Pilot air lifts a piston to open our gas valves, and a spring shuts them. I'm after the cylinder: ten per machine, 1,500 a year.

Heights run along the stem from the bonnet's shoulder. The bonnet's neck is M22 x 1.5, 11.5 mm long; the stem packing in it must be held down at 12 mm. The stem is 10 mm thick, with a 10 x 2 mm O-ring to keep pilot air in. The piston is 49.8 mm across, rests from 22 to 34 mm and lifts 10 mm; its O-ring measures 51 mm when free. A cap with an M54 x 1.5 thread from 60 to 88 mm closes the top.

Pilot air, 0.5 to 1.1 MPa, comes by an M5 elbow from the side. Process gas leaking past the packing must never lift the piston. Some valves make 514,000 strokes a year.

The cap's thread is wider than the 50 mm bore for a reason: its crests leave about 52.4 mm, so the piston's 51 mm O-ring passes uncut. A 3 mm taper then squeezes the ring into the bore.

At 1.1 MPa the piston pushes on the cap with 1.1 x 1,885 = 2,070 N. The thinnest wall, 2.75 mm at the thread's relief, sees 2,070 / 495 = 4 MPa. Aluminium 6061 is ample, turns fast, and anodising hardens the bore against wear.

An 8 mm floor separates gas from pilot air. Its underside holds the packing down, and a closed groove keeps the stem's O-ring. Between the two a 2.5 mm weep hole lets leaking gas out before it can reach the piston.

The M5 port enters below the floor, where the metal is thick, and a 4.2 mm riser leads the air up under the piston. Being round, it is turned from a slug in two set-ups, on a lathe whose driven tools also mill the flats and drill the port, the weep hole and the riser.

The part in OpenSCAD (millimetres):

```openscad
// Valve cylinder. Heights count from the valve's seat: the bonnet's shoulder, zero in the brief, is at z = 70.

$fn = 96;
eps = 0.01;

STEM_HOLE = 10.5;
CYLINDER_Z = 70;
PACKING_TOP = 82;
FLOOR_Z = 90;
CYLINDER_TOP = 158;
CYLINDER_D = 60;
CYLINDER_BORE = 50;
PILOT_Z = 78;
PILOT_R = 19;
PILOT_FACE = 11;
PILOT_SUNK = 1;
PILOT_TAP = 7;
PILOT_DEEP = 11;
PILOT_RISER = 4.2;
PILOT_RISER_Z = 75;
M5 = [5, 0.8];
NECK_M = [22, 1.5];
CAP_M = [54, 1.5];
ROD_SEAT_D = 13.3;
ROD_SEAT_H = 2.6;
ROD_SEAT_Z = 86;
WEEP_D = 2.5;
WEEP_Z = 84;
CYLINDER_AF = 55;
CYLINDER_FLATS = [CYLINDER_Z, 88];
CAP_THREAD_Z = 130;
CAP_RELIEF_Z = CAP_THREAD_Z - 5;

r = CYLINDER_D / 2;
bore = CYLINDER_BORE / 2;

function reversed(points) = [for (i = [len(points) - 1 : -1 : 0]) points[i]];

// An inside thread, from the chamfer at its mouth to the relief at its floor.
function socket_profile(size, mouth, floor_z) =
    let (
        r = size[0] / 2,
        way = sign(floor_z - mouth),
        end = floor_z - way * ceil(1.5 * size[1])
    )
    [[r + 0.3, mouth], [r, mouth + way * 0.3], [r, end], [r + 0.25, end], [r + 0.25, floor_z]];

module hole(d, start, end) {
    translate([0, 0, start])
        cylinder(d = d, h = end - start);
}

// A blind thread and its tap drill, going down from the mouth.
module tapped_hole(size, mouth, thread, drilled) {
    hole(size[0], mouth - thread, mouth);
    hole(size[0] - size[1], mouth - drilled, mouth);
}

// Two flats on a round of diameter d, facing along y.
module spanner_flats(across, d, start, end) {
    for (s = [-1, 1])
        translate([-d / 2, s * (across + d) / 2 - d / 2, start - eps])
            cube([d, d, end - start + eps]);
}

module body() {
    rotate_extrude($fn = 192)
        polygon(concat(
            [[r - 2, CYLINDER_Z], [r, CYLINDER_Z + 2], [r, CYLINDER_TOP - 0.5], [r - 0.5, CYLINDER_TOP]],
            socket_profile(CAP_M, CYLINDER_TOP, CAP_RELIEF_Z),
            [[bore + 0.8, CAP_RELIEF_Z], [bore, CAP_RELIEF_Z - 3], [bore, FLOOR_Z],
             [STEM_HOLE / 2, FLOOR_Z], [STEM_HOLE / 2, PACKING_TOP]],
            reversed(socket_profile(NECK_M, CYLINDER_Z, PACKING_TOP))
        ));
}

difference() {
    body();

    // closed groove of the O-ring that keeps the pilot air in
    hole(ROD_SEAT_D, ROD_SEAT_Z, ROD_SEAT_Z + ROD_SEAT_H);

    // vents the stem between that ring and the packing
    translate([0, 0, WEEP_Z])
        rotate([90, 0, 0])
            hole(WEEP_D, 0, r + eps);

    spanner_flats(CYLINDER_AF, CYLINDER_D, CYLINDER_FLATS[0], CYLINDER_FLATS[1]);

    translate([0, 0, PILOT_Z])
        rotate([0, 90, 0]) {
            hole(PILOT_FACE, r - PILOT_SUNK, r + eps);
            tapped_hole(M5, r, PILOT_TAP, PILOT_DEEP);
        }

    translate([PILOT_R, 0, 0])
        hole(PILOT_RISER, PILOT_RISER_Z, FLOOR_Z + eps);
}
```
